Four 20 mm square posts rise from the base of a delivery robot at (±72, ±106) mm from its centre line, and a plate has to tie their tops and receive the removable upper body, 2,000 a year. M6 studs with hexagon collars, 12.7 mm across flats, go through it into the posts, and on them rests an upper body of 45 kg with its load, plus 200 N from a leaning hand. The plate also takes a connector from below, 46 x 18 mm at the centre with M3 screws at x ±30, a camera bracket with M4 at (±40, -109), and a cover's flange, 3.1 mm thick, on six M4 screws at radius 145, every 60 degrees from 30 degrees off the front; that cover leaves a free radius of 165 mm.

The weight comes down through each stud's collar, and the post stands right under it, so the plate is squeezed there and hardly bent. What it must do is hold the four posts at their spacing and offer threads. A flat laser-cut disc does both.

I choose 5052 aluminium, 4.76 mm thick: it saves about two thirds of the weight of steel this high in the robot, and needs no coating indoors. The thickness is for the threads. With washer and flange, an M4 x 8 screw still enters by 4 mm, nearly six pitches.

The disc is 318 mm across, 6 mm inside the cover, and leaves 12 mm of metal outside the flange's threads. The connector gets a 48 x 20 mm window, 1 mm free all round, and its screws go into M3 threads in the plate, so there are no loose nuts.

The model, in build123d:

```python
"""Post plate. The top of the base. It carries the cover, the camera's bracket and the connector for the upper body. The front is -y."""

import math
from build123d import *

SIDES = (1, -1)
LOW_PIN_X, LOW_PIN_Y = 72, 106
WAIST_SCREW_R = 145
WAIST_SCREW_ANGLES = range(30, 360, 60)
PLATE_T = 4.76
NECK_PLATE_R = 159
NECK_SOCKET = (46, 18, 30)
PLUG_SCREW_X = 30
CAMERA = (120, 24, 22)
CAMERA_Y = -137
CAMERA_HOLES = 30
CLEAR = {3: 3.4, 4: 4.5, 5: 5.5, 6: 6.6}


def sin(degrees):
    return math.sin(math.radians(degrees))


def cos(degrees):
    return math.cos(math.radians(degrees))


def around(radius, angle):
    """A place in plan, by its angle from the front toward +x."""
    return radius * sin(angle), -radius * cos(angle)


def corners(x, y):
    return [(x, y), (-x, y), (-x, -y), (x, -y)]


def holes(d, places):
    """Round holes in the sketch at hand."""
    with Locations(list(places)):
        Circle(d / 2, mode=Mode.SUBTRACT)


POSTS = corners(LOW_PIN_X, LOW_PIN_Y)  # the middles of the four posts
CAMERA_BACK = CAMERA_Y + CAMERA[1] / 2
HANGER_FEET = [(side * (CAMERA_HOLES + 10), CAMERA_BACK + 16) for side in SIDES]
PLUG_FEET = [(side * PLUG_SCREW_X, 0) for side in SIDES]
WAIST_FEET = [around(WAIST_SCREW_R, a) for a in WAIST_SCREW_ANGLES]

with BuildPart() as plate:
    with BuildSketch():
        Circle(NECK_PLATE_R)
        RectangleRounded(NECK_SOCKET[0] + 2, NECK_SOCKET[1] + 2, 2, mode=Mode.SUBTRACT)
        holes(CLEAR[6], POSTS)
        holes(4, HANGER_FEET + WAIST_FEET)
        holes(3, PLUG_FEET)
    extrude(amount=PLATE_T)

result = plate.part
```
